- Two of these close round a fixed upright bearing housing, 165 mm in diameter, and carry an adjustable stop for a slewing arm.
- The stop's nose is a pair of 5 mm plates, fixed across the top and bottom faces of one half and reaching 192 mm from the axis.
- A second collar sits above, its underside 34 mm over this one's, with the same plates.
- Fitters must be able to set the stop at any angle, and take the collar off without dismantling the swivel.
- Load: 80 N pushed at handles 3.6 m out, so about 290 N m round the housing.
- Indoors. Two collars a machine: 240 halves a year.

Any angle means friction, so the collar is a clamp. Both halves are the same piece: each has a 6.6 mm clearance hole in one ear and an M6 thread in the other, and two halves face each other.

Laser-cut 20 mm plate gives the ring and ears in one cut. With a 5 mm plate on each face the collar is 30 mm high, which leaves 4 mm to the next. The ring is 10 mm wide radially. Each half stops 1 mm short of the middle, so a 2 mm gap lets the screws pull on the housing and not on each other.

Two M6 screws at about 9 kN press each half with 18 kN. At a friction of 0.15 that holds 0.15 x 36 kN x 82.5 mm = 445 N m. A harder swing slips the collar, and it must then be reset. Mild steel is enough, zinc-plated after welding.

CAD program (CadQuery, mm):

```python
"""Collar half. Half of a stop collar; two screws draw a pair shut on the housing."""

import cadquery as cq

CLEAR = {4: 4.5, 5: 5.5, 6: 6.6, 8: 9, 10: 11, 12: 13.5, 16: 17.5}
SLEW_D = 165
COLLAR_T = 20
COLLAR_SCREW = 101


def drill(d, depth, y, z):
    """A round cutter along +x from the YZ plane."""
    return cq.Workplane("YZ").center(y, z).circle(d / 2).extrude(depth)


lugs = cq.Workplane("XY").rect(30, 2 * COLLAR_SCREW + 18).extrude(COLLAR_T)
bore = cq.Workplane("XY").circle(SLEW_D / 2).extrude(COLLAR_T)
half = cq.Workplane("YZ", origin=(1, 0, 0)).rect(2 * SLEW_D, 4 * COLLAR_T).extrude(SLEW_D)

result = (
    cq.Workplane("XY")
    .circle(SLEW_D / 2 + 10)
    .extrude(COLLAR_T)
    .union(lugs)
    .cut(bore)
    .intersect(half)
    .cut(drill(CLEAR[6], 15, COLLAR_SCREW, COLLAR_T / 2))
    .cut(drill(6, 15, -COLLAR_SCREW, COLLAR_T / 2))
)
```
